Design the carrier for a floating disc-brake caliper at a manipulator's elbow. It hangs under the flange of a bearing housing. Use the housing axis and the flange's underside as datums, with x pointing along the brake's centre line.

- Housing body 118 mm in diameter, flange 205 mm, with a 3 mm bevel left in the corner between them.
- M10 screws come down through the flange at (84.6, −30.8) and (68.9, 57.9).
- Two guide pins with 26 mm shanks hang from your part at (155, ±54), each held by an M12 screw from above.
- An M6 hanger stud passes at (164, −22).
- A 6 mm air tube rises at (168, 0).
- The brake cylinder's top is 16 mm below the flange and needs 3.5 mm of free height.

Braking drags the caliper sideways with 1.5 kN at x = 119, 120 mm below the pins' upper ends. Sixty a year.

Only about 12 mm of height is free between flange and brake, so the arm is a flat 12 mm plate in S235. That leaves the brake 4 mm to move.

There is no room for nuts below, since one flange screw comes down right over the brake cylinder. The two M10 holes are therefore tapped in the plate.

The drag makes a moment of about 180 N m. The caliper slides on its pins, so they can't push or pull on the plate: each bends, and passes 90 N m into it at its upper end. The drag also acts 36 mm nearer the housing than the pins, so it twists the caliper, and presses one pin outward and the other inward with 500 N. That adds 60 N m at right angles to the 90, which makes about 108 N m at each pin. A strip only 36 mm wide beside each pin carries that at about 125 MPa, and S235 yields at 235 MPa. Farther in, the whole moment acts on the plate like 1.7 kN up and down, 108 mm apart. From pin to flange edge is some 68 mm, which makes about 115 N m. The twist's 60 N m comes on top, and half the 144 mm width carries both at about 100 MPa.

A 63 mm radius clears the housing body by 4 mm, and the bevel under the flange by 1 mm. Each guide pin has 18 mm of plate from its centre to the edge. A 20 mm notch between the prongs lets the air tube rise. The plate is laser-cut, drilled in a jig and powder coated.

The part in CadQuery (millimetres):

```python
"""Elbow brake arm. z = 0 is its lower face; its upper face, at z = 12, lies on the flange's underside."""

import math
import cadquery as cq

CLEARANCE = {4: 4.5, 5: 5.5, 6: 6.6, 8: 9, 10: 11, 12: 13.5, 16: 17.5}
SWIVEL_PCD = 180
ELBOW_BODY = 118
ELBOW_DISC = 270
PAD_INSET = 16
GUIDE_SPOT = (36, 54)
HANGER_SPOT = (45, -22)
BRAKE_ARM_T, BRAKE_ARM_EDGE, BRAKE_ARM_NOTCH = 12, 18, 20
ELBOW_BRAKE_AT = 140
SIDES = (1, -1)


def polar(radius, angle):
    return radius * math.cos(math.radians(angle)), radius * math.sin(math.radians(angle))


def mirrored(half):
    """An outline's points on the side of +y, followed by their images."""
    return [*half, *((x, -y, radius) for x, y, radius in half[::-1])]


ELBOW_PAD_R = ELBOW_DISC / 2 - PAD_INSET
GUIDE_SPOTS = [(ELBOW_PAD_R + GUIDE_SPOT[0], side * GUIDE_SPOT[1]) for side in SIDES]


def brake_arm_fork(radius):
    """One prong, round a guide pin; the brake's tube rises between the two."""
    pin, wide, notch = radius + GUIDE_SPOT[0], GUIDE_SPOT[1] + BRAKE_ARM_EDGE, BRAKE_ARM_NOTCH / 2
    return [(pin + BRAKE_ARM_EDGE, wide, 14), (pin + BRAKE_ARM_EDGE, notch, 3), (pin, notch, 6)]


ELBOW_ARM_BOLTS = [polar(SWIVEL_PCD / 2, angle - ELBOW_BRAKE_AT) for angle in (120, 180)]

prong = brake_arm_fork(ELBOW_PAD_R)
corners = mirrored([(52, prong[0][1], 8), *prong])

arm = cq.Workplane("XY").polyline([(x, y) for x, y, _ in corners]).close().extrude(BRAKE_ARM_T)
for x, y, radius in corners:
    arm = arm.edges(cq.selectors.NearestToPointSelector((x, y, BRAKE_ARM_T / 2))).fillet(radius)

arm = (
    arm.faces(">Z").workplane(origin=(0, 0, 0))
    .hole(ELBOW_BODY + 8)
    .pushPoints(GUIDE_SPOTS).hole(CLEARANCE[12])
    .pushPoints([(ELBOW_PAD_R + HANGER_SPOT[0], HANGER_SPOT[1])]).hole(CLEARANCE[6])
    .pushPoints(ELBOW_ARM_BOLTS).hole(10)
)

result = arm
```
